On the front of a fogging robot a rotary control sits in a dark panel. The flat ABS wall there is 3 mm thick and has an opening 142 × 90 mm with 4 mm corners. Taking the centre of that opening as datum, the control's 10 mm threaded bush passes through it, with its body behind and a 46 mm knob in front. The panel's face should lie flush with the wall, so that disinfectant running down the body finds no ledge. A hand may press on it with 50 N. Plan for 300 a year.

A pane that only filled the opening would have nothing but its 3 mm edge to hold it. I step it instead: the front fills the opening flush with 0.2 mm a side for glue, and a 2 mm flange behind laps the wall by 5 mm all round. The flange gives about 2,400 mm² of bond, so a 50 N push puts only 0.02 MPa on it.

Black acrylic sheet is coloured right through and glossy as bought, so it needs no paint. The router cuts both outlines and the step from one sheet, and no tool has to be paid for. A 10.2 mm hole in the middle takes the control's bush, and the full 5 mm of thickness stands under its nut.

The model, in CadQuery:

```python
"""Control panel."""

import cadquery as cq

WALL = 3  # the ABS wall round the opening
BOND = 0.1  # half the glue gap, a side
PANEL_W = 142
PANEL_H = 90
PANEL_R = 4
PANE_LAP, PANE_FLANGE_T = 5, 2  # flange behind the wall: its lap and its thickness
POT_BUSH_D = 10


def panel_outline(grow=0):
    return (
        cq.Sketch()
        .rect(PANEL_W + 2 * grow, PANEL_H + 2 * grow)
        .vertices()
        .fillet(PANEL_R + grow)
        .reset()
    )


def make_pane(shape):
    """A pane that fills its opening flush, bonded by a flange behind the wall."""
    pane = cq.Workplane("XY").placeSketch(shape(-2 * BOND)).extrude(-WALL)
    flange = (
        cq.Workplane("XY", origin=(0, 0, -WALL))
        .placeSketch(shape(PANE_LAP))
        .extrude(-PANE_FLANGE_T)
    )
    return pane.union(flange)


panel = make_pane(panel_outline).faces(">Z").workplane().hole(POT_BUSH_D + 0.2)

result = panel
```
